Modular devices 18 mm wide clip onto this IEC 60715 TH35-7.5 rail in a distribution board. Measured from its middle, it is fastened to two tapped M3 holes at ±108.5, its back also lies on flat shelves that begin at ±114, and the box's walls stand at ±127. Normally twelve devices show through a window 217 wide, and the row must not drift far enough to open a 1 mm gap at either end; when needed, fourteen must fit. A screwdriver can push with 100 N anywhere on the row. The board is used indoors, and 60,000 rails are needed a year.

The profile is fixed by the standard: 35 over the lips, a 27 trough, 7.5 deep. I choose 1 mm galvanised coil, with inner bends of 0.8, and a length of 253 for fourteen modules. A push at mid-span between the shelves gives 100 × 228 / 4 × 4.96 / 327 = 86 MPa, which soft steel carries.

Slots 6 × 3.4 take the M3 screws and allow some shift along the rail. To hold twelve devices, two tabs 4 wide are lanced from the trough and stand 2 mm ahead of the lips. Their inner faces are 216.4 apart, so a 216 row leaves at most 0.7 at one end of the window, provided that the cover sits centrally and the rail is centred before its screws are tightened. Bent flat again, they free the outer places.

At this volume a progressive die pierces, lances and bends the rail in one pass.

CAD program (build123d, mm):

```python
"""Rail."""

from math import radians, tan
from build123d import *

DRAFT = 1
CUT = Mode.SUBTRACT
SIDES = (1, -1)
SHEET, BEND_R = 1, 0.8
RAIL_L, RAIL_W, RAIL_TROUGH, RAIL_H = 253, 35, 27, 7.5
MODULE, RAIL_STOP_Z, RAIL_STOP_W, RAIL_STOP_L = 18, 7.5, 4, 9  # tabs that are bent flat to free the reserve places
RAIL_STOP_X = 6 * MODULE + 0.2
CARRIER_X = 108.5
RAIL_SLOT = (6, 3.4)


def about(middle, size):
    return middle - size / 2, middle + size / 2


def depth(y):
    """Sketch plane (x, z) at depth y, facing the room."""
    return Plane.XZ.offset(-y)


def block(x, y, z, draft=DRAFT, mode=Mode.ADD):
    """Drafted block in the current part: it spans x and z at depth y[0] and narrows toward y[1]."""
    w, length, h = (abs(b - a) for a, b in (x, y, z))
    inset = length * tan(radians(draft))
    with Locations([(sum(x) / 2, sum(y) / 2, sum(z) / 2)]):
        return Wedge(w, length, h, inset, inset, w - inset, h - inset, rotation=(0, 0, 0 if y[1] > y[0] else 180), mode=mode)


with BuildPart() as rail:
    lip, web = RAIL_W / 2, RAIL_TROUGH / 2
    with BuildSketch(Plane.YZ) as section:
        outer, inner = [(0, web - SHEET), (RAIL_H, web)], [(SHEET, web), (RAIL_H - SHEET, web - SHEET)]
        Polygon((RAIL_H, 0), outer[1], inner[0], (SHEET, lip), (0, lip), outer[0], inner[1], (RAIL_H - SHEET, 0), align=None)
        for corners, radius in ((outer, BEND_R + SHEET), (inner, BEND_R)):
            fillet([section.vertices().sort_by_distance(c)[0] for c in corners], radius)
        mirror(about=Plane.XZ)
    extrude(amount=RAIL_L / 2, both=True)
    with BuildSketch(depth(RAIL_H)), GridLocations(2 * CARRIER_X, 0, 2, 1):
        SlotOverall(*RAIL_SLOT)
    extrude(amount=SHEET, mode=CUT)
    for s in SIDES:  # end stops, lanced from the trough
        root, z = RAIL_STOP_X + SHEET / 2, about(RAIL_STOP_Z, RAIL_STOP_W)
        block((s * root, s * (root + RAIL_STOP_L)), (0, RAIL_H), z, 0, CUT)
        block(about(s * root, SHEET), (RAIL_H, RAIL_H - SHEET / 2 - RAIL_STOP_L), z, 0)

result = rail.part
```
